Fix and seal a clear window into the face of a hosed-down control panel (IP65), and hide everything behind it except the display and two lamps.

Datum is the window's centre, seen from the front. The window is 122 x 54.4 mm with R2.3 corners. It lies in a flat-bottomed seat with 0.3 mm play all round, and 0.2 mm of depth is left for the joint. The display opening in the seat is 79 x 43.5 mm, R1, centred at (16.1, 0). Lamp holes of 3.3 mm are at (−42.5, ±12.5), and light pipes with 3 mm noses end in them just short of the window.

The joint is made by hand, 5,000 times a year.

A closed frame of double-sided film seals without a joint in its run and needs no curing time. Black PET, 0.2 mm thick, fills the depth left in the seat and hides the plastic behind the clear window. Die cutting gives the outline and all three openings in one stroke.

The outline is the window's own. The display opening matches the one in the seat, so no bare edge shows while the tape lies central. Laid off by the full 0.3 mm of play, it bares a strip of the seat up to 0.3 mm wide beside the opening, which the brief wants hidden. So the tape must be laid over a close-fitting block that stands up through the display opening; the hairline that the block's own clearance can still bare is dark grey and shows little next to the black. Laid so, the tape leaves a band at least 5.4 mm wide for water to cross and about 3,200 mm² of adhesive (122 x 54.4 less 79 x 43.5). The lamp holes are 3.6 mm, 0.15 mm a side larger than those in the seat, so a tape laid slightly off does not cover a lamp.

The model, in FreeCAD:

```python
"""Window tape."""

import FreeCAD as App
import Part
from FreeCAD import Vector

SEAT_PLAY = 0.6
DISPLAY_Y, VIEW_W, VIEW_H, VIEW_R = 24.4, 79, 43.5, 1
WINDOW_AT, WINDOW_W, WINDOW_H, WINDOW_R = Vector(-16.1, DISPLAY_Y, 0), 122, 54.4, 2.3
TAPE_T = 0.2
LAMP_D = 3
WINDOW_LAMPS = [Vector(-58.6, DISPLAY_Y + side * 12.5, 0) for side in (1, -1)]


def rounded_plate(width, height, radius, center):
    corner = center - Vector(width / 2, height / 2, 0)
    plate = Part.makeBox(width, height, TAPE_T, corner)
    upright = [e for e in plate.Edges if abs(e.CenterOfMass.z - TAPE_T / 2) < 1e-6]
    return plate.makeFillet(radius, upright)


window = rounded_plate(WINDOW_W, WINDOW_H, WINDOW_R, Vector(0, 0, 0))
view = rounded_plate(VIEW_W, VIEW_H, VIEW_R, Vector(0, DISPLAY_Y, 0) - WINDOW_AT)
lamps = [Part.makeCylinder((LAMP_D + SEAT_PLAY) / 2, TAPE_T, at - WINDOW_AT) for at in WINDOW_LAMPS]
tape = window.cut([view] + lamps)

result = tape
Part.show(result)
```
